A ring-shaped buoy hull has a light solid filling, built in layers under a hard skin. This part is a quarter of the layer that lies 100 to 200 mm from the hull's widest plane.

- The skin is 8 mm thick. Its outside is an oval, 380 mm half-width and 465 mm half-depth, centred 770 mm from the hull's axis.
- Angles count from a 60 mm tube that stands upright through the layer, 785 mm from the axis. A 32 mm pipe or jig pin stands on the same radial line, at 660 mm.
- The layers on both faces have their joints at −30 and +60 degrees.
- The filling must keep the hull afloat if the skin is holed.
- It bears about 10 kPa of water pressure; the tube takes all clamp forces.
- 96 are needed a year.

The filling must stay buoyant with water against it, so I take rigid closed-cell foam, routed from 100 mm board. One board thickness makes the layer without a glue line inside it.

The butts lie at −60 and +30 degrees, 30 degrees from those of the neighbouring layers, so no joint runs straight through the stack. A quarter fits in a 1.15 m square of board; a whole ring would need 2.27 m.

Inside the skin the oval is 372 by 457. The outer edge therefore leans from 1,133 mm radius on the wide face to about 1,105 on the other, and the inner edge from 407 to about 435. Both edges lean the same way as seen from the narrow face, so the router cuts everything from one side.

The holes are 60.25 and 32.25 mm. That leaves 0.125 mm all round for glue, and lets the same holes locate the quarter on jig pins while the stack is glued.

The model, in CadQuery:

```python
"""Core flank. Its wide face lies on z = 0, which is 100 mm from the hull's widest plane; the hull's axis is z, and the 60 mm tube stands toward +x."""

from math import cos, pi, sin
import cadquery as cq

HULL_R, HULL_HALF_WIDTH, HULL_HALF_DEPTH = 770, 380, 465  # the ring's section is an upright oval
LAMINATE_T = 8  # glass cloth, laid wet over the foam core
HULL_BANDS = 32  # the oval runs in conical bands, within 0.6 mm of the curve
TIER_T = 100
TIER_STAGGER = 15
ROD_R = 785
SLEEVE_HOLE = 60.25
CABLE_PIPE_HOLE = 32.25
CABLE_PIPE_R = 660
CORE_HOLES = [(ROD_R, SLEEVE_HOLE), (CABLE_PIPE_R, CABLE_PIPE_HOLE)]  # the stack is glued on jig pins through these; one of the small ones then takes the cable pipe


def hull_profile(inset=0):
    """(diameter, z) over the ring's upper half, from its outer rim to its inner one."""
    turns = [pi * k / HULL_BANDS for k in range(HULL_BANDS + 1)]
    return [(2 * (HULL_R + (HULL_HALF_WIDTH - inset) * cos(t)), round((HULL_HALF_DEPTH - inset) * sin(t), 6)) for t in turns]


def tier_start(tier):
    """The angle of a quarter's first butt, from its 60 mm tube."""
    return TIER_STAGGER * (-1) ** tier - 45


tier = 1

part = (
    cq.Workplane("XZ")
    .polyline([(d / 2, z - tier * TIER_T) for d, z in hull_profile(LAMINATE_T)])
    .close()
    .revolve(90, (0, 0, 0), (0, 1, 0))
    .rotate((0, 0, 0), (0, 0, 1), tier_start(tier))
    .intersect(cq.Workplane("XY").circle(2 * HULL_R).extrude(TIER_T))
)
for radius, d in CORE_HOLES:
    part = part.cut(cq.Workplane("XY").center(radius, 0).circle(d / 2).extrude(TIER_T))

result = part
```
